- Roof of the low hood that covers a robot's lift, under its load plate.
- It closes an upright band of 2 mm aluminium 5052, 644 x 524 mm outside with 50 mm corners. Datum: the band's top edge, and its centre.
- The load plate comes down to 9 mm above the datum. A self-adhesive switching mat, 3 mm thick, lies on the roof and must not touch the plate.
- A gear guard moves 60 mm up and down through the roof. Outline: 129 mm radius round the centre, joined by tangents to a 32 mm radius 140 mm behind it.
- A grease nozzle has to reach four nipples below, at 157 mm fore and aft and 114 sideways.
- The mat's plug, 10 mm across, goes down at 120 behind, 222 to the left.
- 200 a year; the hood is lifted off by hand.

Only 9 mm lie between band and load plate, and the mat takes 3. A flat sheet of 2 mm leaves 4 mm of air. It is 5052, the same alloy and thickness as the band, so the two weld together and the hood stays light to lift. Laser cutting gives the outline and all openings in one pass.

The outline matches the band's outside, and the seam is ground smooth. The opening follows the guard 5 mm outside it, with radii of 134 and 37 mm. That takes up the scatter of the welded hood and frame, and the mat still covers nearly all of the place where a hand could be caught.

Four holes of 12 mm stand over the grease nipples, so greasing doesn't require removing the hood. One more of 12 mm lets the mat's 10 mm plug through with 1 mm to spare all round.

The model, in FreeCAD:

```python
"""Hood top."""

import math
import FreeCAD as App
import Part
from FreeCAD import Vector


def polar(radius, angle):
    return radius * math.cos(math.radians(angle)), radius * math.sin(math.radians(angle))


LEAD_IN = 0.5  # twice this is the play all round the mat's plug
SHEET = 2
HOOD_L = 644
HOOD_W = 524
HOOD_R = 50
HOOD_GAP = 5  # round the gear guard
MAT_PLUG_AT = (-120, 222)
MAT_PLUG_D = 10
MODULE = 2
PINION_TEETH, SCREW_TEETH, CENTRAL_TEETH, RING_TEETH = 20, 60, 110, 120
SCREW_RADIUS, SCREW_ANGLES = MODULE * (CENTRAL_TEETH + SCREW_TEETH) / 2, (36, 144, 216, 324)
TURN_PINION_X = -MODULE * (RING_TEETH + PINION_TEETH) / 2
GREASE_X = 24.5
GREASE_HOLE = 12
GREASE_PLACES = [polar(SCREW_RADIUS + GREASE_X, a) for a in SCREW_ANGLES]
GUARD_R = 129
GUARD_NOSE_R = 32


def teardrop(grow=0):
    """The gear guard's outline, moved outward by grow."""
    big, small = GUARD_R + grow, GUARD_NOSE_R + grow
    angle = 180 - math.degrees(math.acos((big - small) / -TURN_PINION_X))
    (ax, ay), (bx, by) = polar(big, angle), polar(small, angle)
    a_low, a_high = Vector(ax, -ay, 0), Vector(ax, ay, 0)
    b_low, b_high = Vector(bx + TURN_PINION_X, -by, 0), Vector(bx + TURN_PINION_X, by, 0)
    return Part.Face(Part.Wire([
        Part.Arc(a_low, Vector(big, 0, 0), a_high).toShape(),
        Part.LineSegment(a_high, b_high).toShape(),
        Part.Arc(b_high, Vector(TURN_PINION_X - small, 0, 0), b_low).toShape(),
        Part.LineSegment(b_low, a_low).toShape(),
    ]))


top = Part.makeBox(HOOD_L, HOOD_W, SHEET, Vector(-HOOD_L / 2, -HOOD_W / 2, 0))
corners = [e for e in top.Edges if abs(e.BoundBox.ZLength - SHEET) < 0.01]
top = top.makeFillet(HOOD_R, corners)

guard = teardrop(HOOD_GAP)
guard.translate(Vector(0, 0, -1))
cuts = [guard.extrude(Vector(0, 0, SHEET + 2))]
for x, y in GREASE_PLACES:
    cuts.append(Part.makeCylinder(GREASE_HOLE / 2, SHEET + 2, Vector(x, y, -1)))
cuts.append(Part.makeCylinder(MAT_PLUG_D / 2 + 2 * LEAD_IN, SHEET + 2, Vector(*MAT_PLUG_AT, -1)))

result = top.cut(cuts)
Part.show(result)
```
